The torso of a monkey automaton stands on a flat deck, our datum, and guides a vertical 5 mm head rod that slides 5.5 mm, turns 28° each way and presses sideways with up to 6 N; 1,500 a year. Two removable arms swing on 3.9 mm pivots along one sideways axis 37.3 mm up, each reaching from 12 to 3.5 mm off centre, with a 2 mm wide groove, 2 mm across at its root, at 6.5 mm; the arms' ends are 8.2 mm across and face the body at 12 mm. Their 1 mm wires pass 24 mm either side of centre, the head's hollow comes down to 42.6 mm with a 26.8 mm mouth that narrows to 21 mm at 47.1 mm, and two flat-backed feet stand 15 mm in front of centre.

Most of the shape is round, so it is CNC-turned in walnut: 43 mm across at the foot, which leaves 2 mm to each wire, and 46 mm high with a 20 mm neck. At its lowest the head still clears the neck by about 0.8 mm.

The rod's bore is 5.5 mm, loose enough for wood that swells. One 4.2 mm hole runs straight through both shoulders, so the two pivots share an axis. Around it, 11 mm recesses are milled to 11.5 mm from centre, which leaves 0.5 mm behind each arm.

Each pivot is held by a 1.7 mm screw from the back, passing 2.1 mm above the pivot's axis. It lies 0.7 mm inside the pivot's outline, yet clears the groove's root by 0.25 mm, so the arm turns freely and, once its wire is unhooked, comes off with one screw.

The front is milled flat at 15 mm for the feet. Two 3 mm dowels locate the base on the deck.

CAD program (FreeCAD, mm):

```python
"""Body."""

from math import atan2, cos, radians, sin, tan

import FreeCAD as App
import Part
from FreeCAD import Vector

GLUE = 0.1  # play of a glued peg
EASE = 0.5  # the pilot hole's extra depth beyond the screw's tip
HEIGHT = 120
DOWEL_D = 3
DOWEL_HOLE = 4.3
DOWEL_BORE = DOWEL_D + GLUE  # dowel is used as it is sold
BODY_DOWEL_X = 13
LOCK_L = 10
LOCK_SEAT = 7.5
LOCK_BORE = 3.5
LOCK_PILOT = 1.2
ROD_BORE = 5.5
BODY_D, BODY_H, BODY_WAIST, NECK_D, BELLY_Y = 43, 46, 12, 20, 15
SHOULDER_X, SHOULDER_Z, SHOULDER_D = 11.5, 157.3, 11
PIVOT_BORE = 4.2
PIVOT_GAP = 0.5
PIVOT_GROOVE_AT = 5.5
KEEPER_Z = 2.1  # a 1.7 mm screw goes in dry from the back and across the pivot's groove
ARM_X = SHOULDER_X + PIVOT_GAP


def drill(origin, direction, diameter, depth):
    """A blind hole with the drill's point, from the origin along the direction."""
    point = diameter / 2 / tan(radians(59))
    tip = Part.makeCone(diameter / 2, 0, point, origin + direction * depth, direction)
    return Part.makeCylinder(diameter / 2, depth, origin, direction).fuse(tip)


def body_blank():
    waist = Vector(BODY_D / 2, 0, BODY_WAIST)
    neck = Vector(NECK_D / 2, 0, BODY_H)
    # the arc leaves the waist upright
    dx, dz = waist.x - neck.x, neck.z - waist.z
    radius = (dx**2 + dz**2) / (2 * dx)
    half = atan2(dx, dz)
    middle = waist + Vector(radius * (cos(half) - 1), 0, radius * sin(half))
    outline = Part.makePolygon([neck, Vector(0, 0, BODY_H), Vector(0, 0, 0), Vector(BODY_D / 2, 0, 0), waist])
    arc = Part.Arc(waist, middle, neck).toShape()
    profile = Part.Face(Part.Wire(outline.Edges + [arc]))
    return profile.revolve(Vector(0, 0, 0), Vector(0, 0, 1), 360)


def shoulder(side):
    return Vector(side * SHOULDER_X, 0, SHOULDER_Z - HEIGHT)


def keeper_seat(side):
    return Vector(side * (ARM_X - PIVOT_GROOVE_AT), LOCK_SEAT, SHOULDER_Z + KEEPER_Z - HEIGHT)


part = body_blank()
part = part.cut(Part.makeCylinder(ROD_BORE / 2, BODY_H))
part = part.cut(Part.makeBox(2 * BODY_D, BODY_D, 3 * BODY_H, Vector(-BODY_D, -BELLY_Y - BODY_D, -1.5 * BODY_H)))
for s in (-1, 1):
    part = part.cut(Part.makeCylinder(SHOULDER_D / 2, BODY_D, shoulder(s), Vector(s, 0, 0)))
    part = part.cut(Part.makeCylinder(LOCK_BORE / 2, BODY_D, keeper_seat(s), Vector(0, 1, 0)))
    part = part.cut(drill(keeper_seat(s), Vector(0, -1, 0), LOCK_PILOT, LOCK_L + EASE))
    part = part.cut(drill(Vector(s * BODY_DOWEL_X, 0, 0), Vector(0, 0, 1), DOWEL_BORE, DOWEL_HOLE))
part = part.cut(
    Part.makeCylinder(PIVOT_BORE / 2, 2 * BODY_D, shoulder(1) - Vector(BODY_D, 0, 0), Vector(1, 0, 0))
)

result = part
Part.show(result)
```
